Design the lower half of a drone's slide-in battery case. Datum: ground z = 0, middle x = 0, tail +y; millimetres.

- Bay: open at the tail (y = 49), closed at y = -27.4. Ribs at x = ±17.1 guide the case; rails at x = ±9.8, 1.1 thick, carry it at z = 16.3. Between them is room down to z = 12.45. The bay's roof is z = 30.
- Catch: a step facing the nose at y = 45.6, from z = 12.45 down to 11.
- Lid: 1 thick, from z = 28.6.
- Cell: 30 x 58 x 9.2, against the lid, on foam pressed to 2, with foam at both ends.
- Circuit board: 30.4 x 17.6 x 0.8, underside z = 20.3, ahead of the cell. On it at the front edge: a 9.6 wide receptacle at x = 0, and a USB socket needing 8.2 at x = 10.4.
- Two 1.8 leads join cell and board at x = ±12.2.

Upside down it must not go in. One hand releases it. Make 100,000 a year.

Case, guide and latch can be one ABS moulding, so nothing is added for locking. The tray is 33.4 mm wide and 82.8 long with 1 mm walls. It ends 6 mm behind the tail, where fingers can grip it.

Two runners below, at x = ±7.9 to 8.9, slide between the rails. Upside down they would stand above the bay's roof and stop the case at the mouth.

Between them springs the latch, a tongue 13.6 wide that thins from 2 to 1.2. Its barb is 1.2 deep and 19 from the root, so passing the catch strains it about 1.5 x 2 x 1.2 / 19² = 1 %. It lies under a closed floor, which keeps the cell apart from it; a slide in the mould forms the gap.

Inside, ledges carry the board, and a bulkhead with a notch for each lead keeps the cell off it. A single notch in the front wall serves both sockets.

CAD program (CadQuery, mm):

```python
"""Pack tray."""

import math
import cadquery as cq

SLOPE = math.tan(math.radians(1))
SHUT_OFF = math.tan(math.radians(4))  # lean of the edges along which the halves of a mould meet
INSIDE_R = 0.6  # where two walls meet
GAP = 0.1
PACK_HALF, PACK_Y, PACK_Z, PACK_WALL = 16.7, (-27.4, 55.4), (16.4, 29.6), 1
PACK_R = (1.6, 3)  # front and back corners
LID_Z = PACK_Z[1] - PACK_WALL
NOSE_CHAMFER = 0.7
GRIP_RIDGE = (1.6, 0.8)
LATCH_HALF, LATCH_ROOT_Y, LATCH_END_Y, LATCH_Z, LATCH_T = 6.8, 26, 54.6, 12.6, (2, 1.2)
LATCH_BARB = 1.2
LATCH_PLAY = 0.3
CATCH_Y = 45.6
RUNNER_X, RUNNER_NOSE_H = (7.9, 8.9), 1.6
BULKHEAD_Y, LEAD_NOTCH = -8.3, 2.6
CELL_BAY = (BULKHEAD_Y + PACK_WALL, PACK_Y[1] - PACK_WALL)
PACK_BOARD, PACK_BOARD_Y, PACK_BOARD_Z = (30.4, 17.6, 0.8), -17.3, 20.3
CELL_PADS = [(12.2, -11.1), (-12.2, -11.1)]
USB_X, USB_NOTCH = 10.4, 8.2
SOCKET = (9.6, 6.5, 4.5)


def lofted(first, second):
    """A solid through two outlines."""
    return cq.Workplane(obj=cq.Solid.makeLoft([first.val(), second.val()], True))


def rectangle(x0, x1, y0, y1, z, grow=0):
    centre = ((x0 + x1) / 2, (y0 + y1) / 2, z)
    return cq.Workplane("XY", origin=centre).rect(x1 - x0 + 2 * grow, y1 - y0 + 2 * grow)


def prism(x0, x1, y0, y1, start, end):
    return rectangle(x0, x1, y0, y1, start).extrude(end - start)


def drafted(x0, x1, y0, y1, tip, root, slope=SLOPE):
    """A rib or pocket of this outline at its tip, which widens toward its root."""
    return lofted(
        rectangle(x0, x1, y0, y1, tip),
        rectangle(x0, x1, y0, y1, root, slope * abs(root - tip)),
    )


def across(profile, reach=45):
    """A side view (y, z) drawn through the whole body."""
    return cq.Workplane("YZ", origin=(-reach, 0, 0)).polyline(profile).close().extrude(2 * reach)


PACK_FLOOR_Z = PACK_Z[0] + PACK_WALL
PACK_BOARD_TOP = PACK_BOARD_Z + PACK_BOARD[2]
FRONT_NOTCH, FRONT_NOTCH_Z = (-SOCKET[0] / 2 - 0.3, USB_X + USB_NOTCH / 2), PACK_BOARD_TOP - 0.2


def pack_outline(z, by):
    """The pack's outline with every side moved inward."""
    half, front, back = PACK_HALF - by, PACK_Y[0] + by, PACK_Y[1] - by
    front_r, back_r = PACK_R[0] - by, PACK_R[1] - by
    return (
        cq.Workplane("XY", origin=(0, 0, z))
        .moveTo(half - front_r, front)
        .radiusArc((half, front + front_r), -front_r)
        .lineTo(half, back - back_r)
        .radiusArc((half - back_r, back), -back_r)
        .lineTo(back_r - half, back)
        .radiusArc((-half, back - back_r), -back_r)
        .lineTo(-half, front + front_r)
        .radiusArc((front_r - half, front), -front_r)
        .close()
    )


def pack_body(wall=0):
    return lofted(pack_outline(PACK_Z[0] + wall, wall + 0.15), pack_outline(LID_Z + wall / 10, wall))


def front_notch():
    return drafted(*FRONT_NOTCH, PACK_Y[0] - GAP, PACK_Y[0] + 2, FRONT_NOTCH_Z, LID_Z + 1, slope=SHUT_OFF)


def nose_chamfer(z, way):
    """The lead-in on the pack's upper (way 1) or lower (way -1) front edge."""
    front = PACK_Y[0]
    return across([(front - 1, z - way * (NOSE_CHAMFER + 1)), (front + NOSE_CHAMFER + 1, z + way), (front - 1, z + way)])


def latch_top(y):
    root, tip = LATCH_T
    return LATCH_Z + root + (tip - root) * (y - LATCH_ROOT_Y) / (LATCH_END_Y - LATCH_ROOT_Y)


def make_pack_tray():
    (front, back), low, barb, root = PACK_Y, PACK_Z[0], CATCH_Y - LATCH_PLAY, LATCH_ROOT_Y - LATCH_T[0]
    board_front, ridge = PACK_BOARD_Y - PACK_BOARD[1] / 2, LATCH_END_Y - GRIP_RIDGE[0]
    tongue = [(root + 0.5, LATCH_Z), (barb - 3.2, LATCH_Z), (barb - 0.6, LATCH_Z - LATCH_BARB), (barb, LATCH_Z - LATCH_BARB), (barb, LATCH_Z),
              (ridge, LATCH_Z), (ridge + 0.3, LATCH_Z - GRIP_RIDGE[1]), (LATCH_END_Y, LATCH_Z - GRIP_RIDGE[1]),
              *[(y, latch_top(y)) for y in (LATCH_END_Y, LATCH_ROOT_Y, root + 0.5)]]
    runner = [(front + 1, low + 0.5), (front + 1.8, low - RUNNER_NOSE_H), (root - 8, low - RUNNER_NOSE_H), (root - 1, LATCH_Z), (back, LATCH_Z), (back, low + 0.5)]
    runners = (
        drafted(*RUNNER_X, front, back - 0.3, LATCH_Z - 0.5, low + 1)
        .mirror("YZ", union=True)
        .intersect(across(runner))
    )

    hollow = pack_body(PACK_WALL).edges("<Z").fillet(INSIDE_R)
    tray = pack_body().cut(hollow).cut(nose_chamfer(low, -1))

    # ledges under the board, and the bulkhead between board and cell with a notch for each lead
    ledge = prism(PACK_HALF - 2.2, PACK_HALF - 0.6, board_front - 0.5, board_front + 11, low + 0.5, PACK_BOARD_Z)
    pad_x, notch_y = CELL_PADS[0][0], BULKHEAD_Y + 0.5
    lead_notch = drafted(pad_x - LEAD_NOTCH / 2, pad_x + LEAD_NOTCH / 2, notch_y - 1, notch_y + 1, PACK_FLOOR_Z + 0.5, LID_Z)
    tray = (
        tray.union(ledge.mirror("YZ", union=True))
        .union(drafted(0.6 - PACK_HALF, PACK_HALF - 0.6, BULKHEAD_Y + GAP, CELL_BAY[0] - GAP, LID_Z - GAP, low + 0.5))
        .union(prism(-7, 7, BULKHEAD_Y - 0.9, BULKHEAD_Y + 0.3, low + 0.5, PACK_BOARD_Z))
        .cut(lead_notch.mirror("YZ", union=True))
    )

    # the notch for the sockets; the lid's tab closes it from above
    tray = tray.cut(front_notch())

    # runners, the bridge between them and the latch that springs from it; the floor over the latch has the slide's draft
    return (
        tray.union(runners)
        .union(drafted(-RUNNER_X[0] - 0.5, RUNNER_X[0] + 0.5, root, LATCH_ROOT_Y - GAP, LATCH_Z, low + 0.5))
        .union(across([(root + 1, low - 0.35), (back - 0.4, low - 0.02), (back - 0.4, low + 0.5), (root + 1, low + 0.5)], LATCH_HALF))
        .union(across(tongue, LATCH_HALF))
    )


result = make_pack_tray()
```
